- Carries the push of an air cylinder's piston down to the tool.
- Datum A: the underside of the piston stack. Heights are from A.
- Piston stack: bore 14, from 0 to +40, clamped between this rod and an upper rod.
- Upper rod: from +40 it has a register of 14 H7, 7 deep, then an M12 × 1.25 thread down to 25 deep.
- Cylinder cap: a bush of bore 20 and a seal for a 20 mm shaft. The seal's outermost lip is at −102.7 with the ram up, and at −27.7 with it down.
- Tool end: M16 × 1.5, male, 32 long, for a nut, a guide plate and the tool holder.
- Load: 1,962 N either way, 30 strokes a minute. The joint is tightened to 25 N·m.
- 3,000 a year.

This is a sliding shaft that must also centre the piston, so it is turned from C45 bar, ground and hard chromed. The piston's end is cut after grinding, so that it runs true with the sliding length.

The 19.96 mm length runs 111.5 below A. Its last part has spanner flats, 17 across, which run out just short of the seal's lip with the ram up. A cone at that end takes the rod through its seal.

The seat is 13.98 in diameter and 46 long: 40 for the stack and 6 that enter the upper rod's register. The register centres the two rods, and the M12 thread only pulls. At 25 N·m it pulls with 10.4 kN, far above 1,962 N. The thread's relief groove, 10.1 mm in diameter, then bears 130 MPa. The push goes through the shoulder under the stack.

CAD program (build123d, mm):

```python
"""Lower rod. Its shoulder over the ram nut is z = 0."""

from build123d import *

PLAY = 0.04  # comes off the shaft of a sliding fit
CHAMFER = 0.5
END_CHAMFER = 1
ARM_TOP = 239
STROKE = 75
ROD_D = 20
RAM_UP = 45  # the ram is drawn so far below its top position
BARREL_L = 98
CAP_H = 24
SPIGOT_H = 5.5
CUSHION_L = 14
PISTON_H = BARREL_L - 2 * SPIGOT_H - STROKE
PISTON_HOLE = 14
ROD_JOINT = (12, 1.25)
ROD_JOINT_L = 17
ROD_JOINT_RELIEF = 2.5
ROD_SEAT_D = PISTON_HOLE - 0.02
ROD_PILOT_L = 6
RAM_THREAD, RAM_THREAD_L, RAM_RELIEF, RAM_SHOULDER = (16, 1.5), 32, 2.5, 173
ROD_LEAD, ROD_LEAD_L = 0.7, 2  # takes the rod through its seal
ROD_FLATS = 17
ROD_FLATS_L = 5
ROD_FLATS_R = 5
BARREL_Z = ARM_TOP + CAP_H
PISTON_Z = BARREL_Z + SPIGOT_H + STROKE - RAM_UP
UPPER_ROD_Z = PISTON_Z + PISTON_H + CUSHION_L
SEAT_START, SEAT_END = PISTON_Z - CUSHION_L - RAM_SHOULDER, UPPER_ROD_Z + ROD_PILOT_L - RAM_SHOULDER  # of piston and sleeves, on the lower rod
LOWER_ROD_END = SEAT_END + ROD_JOINT_L
FOOT = (Align.CENTER, Align.CENTER, Align.MIN)
UP = (0, 0, 1)
DOWN = (0, 0, -1)


def toward(origin, way, x_way=None):
    """A place whose z points along way."""
    return Plane(origin, x_dir=x_way, z_dir=way).location


def outline(plane, *points):
    with BuildSketch(plane) as sketch:
        with BuildLine():
            Polyline(*points, close=True)
        make_face()
    return sketch.sketch


def turned(*points, mode=Mode.ADD):
    """Revolves a half section of (radius, z) about z."""
    revolve(outline(Plane.XZ, *points), Axis.Z, mode=mode)


def boss(d, origin, way, length, mode=Mode.ADD):
    with Locations(toward(origin, way)):
        Cylinder(d / 2, length, align=FOOT, mode=mode)


def relief_d(thread):
    """The neck in which an outside thread runs out."""
    return round(thread[0] - 1.5 * thread[1], 1)


def groove(inner_d, outer_d, z, width):
    """A ring groove about z, with its middle at z."""
    low, high = z - width / 2, z + width / 2
    turned((inner_d / 2, low), (outer_d / 2, low), (outer_d / 2, high), (inner_d / 2, high), mode=Mode.SUBTRACT)


def rim_at(part, z):
    """The widest round edge at a height."""
    return part.edges().filter_by(GeomType.CIRCLE).filter_by_position(Axis.Z, z - 0.01, z + 0.01).sort_by(SortBy.RADIUS)[-1]


rod = (ROD_D - PLAY) / 2
with BuildPart() as part:
    turned((0, 0), (rod - ROD_LEAD, 0), (rod, ROD_LEAD_L), (rod, SEAT_START), (0, SEAT_START))
    boss(RAM_THREAD[0], (0, 0, 0), DOWN, RAM_THREAD_L)  # ISO 15552 rod end of bore 63
    boss(ROD_SEAT_D, (0, 0, 0), UP, SEAT_END)
    boss(ROD_JOINT[0], (0, 0, 0), UP, LOWER_ROD_END)
    chamfer([rim_at(part, -RAM_THREAD_L), rim_at(part, LOWER_ROD_END)], END_CHAMFER)
    chamfer(rim_at(part, SEAT_END), CHAMFER)
    groove(relief_d(RAM_THREAD), ROD_D, -RAM_RELIEF / 2, RAM_RELIEF)
    groove(relief_d(ROD_JOINT), ROD_D, SEAT_END + ROD_JOINT_RELIEF / 2, ROD_JOINT_RELIEF)
    with BuildSketch(Plane.XZ):  # spanner flats, which run out with the cutter's radius
        with GridLocations(ROD_FLATS + 2 * ROD_FLATS_R, 0, 2, 1):
            SlotCenterToCenter(2 * ROD_FLATS_L, 2 * ROD_FLATS_R, rotation=90)
    extrude(amount=ROD_D, both=True, mode=Mode.SUBTRACT)

result = part.part
```
